Turned by a motor, this part presses a thin ball bearing into an oval, which drives a harmonic gear. Heights run forward from the rear face of the bearing's inner race.

- Inner race: 30.2 mm bore (JS5), 4.5 mm wide, round when free, with a cone that widens it by 0.35 mm a side at its rear end, where this part enters. It must be pushed out 0.4 mm at two opposite lobes, pulled in as much between them, and turn with this part.
- Motor shaft: 11 mm, with a flange for four M3 screws on a 21 mm circle.
- Ball cage: 33.5 mm inside.
- Front face no higher than 5.5.
- 0.92 Nm at peak before losses, up to 7,200 rpm; about 350 N on each lobe.
- The shop can't grind oval forms.
- 6,000 a year.

Balls never touch this part; it only holds a race. So it can stay soft, and C45 mills cleanly. A drilled slug comes off the lathe, then oval, bore and threads are milled in one holding, which keeps the lobes true to the shaft.

The oval measures 31.01 by 29.41 mm. Its mean is 0.012 mm over the race's bore, and its longer girth adds 0.005 mm, so the race grips all round. The oval itself keys the race against turning. With no grinder for this form, the mean size is gauged to ±0.008 mm.

A round shoulder, 32 mm across and 0.5 mm thick, stops the race at the rear and stays inside the cage. At the front a 0.3 mm bevel meets the race's 0.35 mm cone. Together they exceed the 0.4 mm wave, so the race can spring oval as it goes on.

The 11 mm bore fits the shaft. Four M3 threads go right through the 5.1 mm thickness.

The part in build123d (millimetres):

```python
"""Cam. Its rear face is at z = 0, which is 0.5 behind the rear face of the inner race."""

from build123d import *

SMALL_EDGE = 0.25
LEAD_IN = 0.3
M3 = 3
MODULE = 0.4
FLEX_TEETH = 100
SPLINE_TEETH = FLEX_TEETH + 2
WAVE = MODULE * (SPLINE_TEETH - FLEX_TEETH) / 2
CAM_D = 30.2  # mean; the oval is 2 x WAVE more along its lobes and as much less across them
CAM_PRESS = 0.012  # 115 MPa of hoop stress in the race; the oval keys it, and the fit holds 300 N along the axis
CAM_T = 5.1
CAM_BORE_D = 11  # motor shaft, H7
CAM_HOLES, CAM_CIRCLE_D = 4, 21  # M3, for the shaft's flange
SHOULDER_D, SHOULDER_T = 32, 0.5

mean = (CAM_D + CAM_PRESS) / 2
with BuildPart() as cam:
    Cylinder(SHOULDER_D / 2, SHOULDER_T, align=(Align.CENTER, Align.CENTER, Align.MIN))
    with BuildSketch(Plane.XY.offset(SHOULDER_T)):
        Ellipse(mean + WAVE, mean - WAVE)
    extrude(amount=CAM_T - SHOULDER_T)
    chamfer(cam.edges().group_by(Axis.Z)[-1], LEAD_IN)
    Hole(CAM_BORE_D / 2)
    chamfer([e for e in cam.edges().filter_by(GeomType.CIRCLE) if e.radius < CAM_BORE_D], LEAD_IN)
    with Locations((0, 0, CAM_T)), PolarLocations(CAM_CIRCLE_D / 2, CAM_HOLES):
        CounterSinkHole(M3 / 2, M3 / 2 + SMALL_EDGE, counter_sink_angle=90)

result = cam.part
```
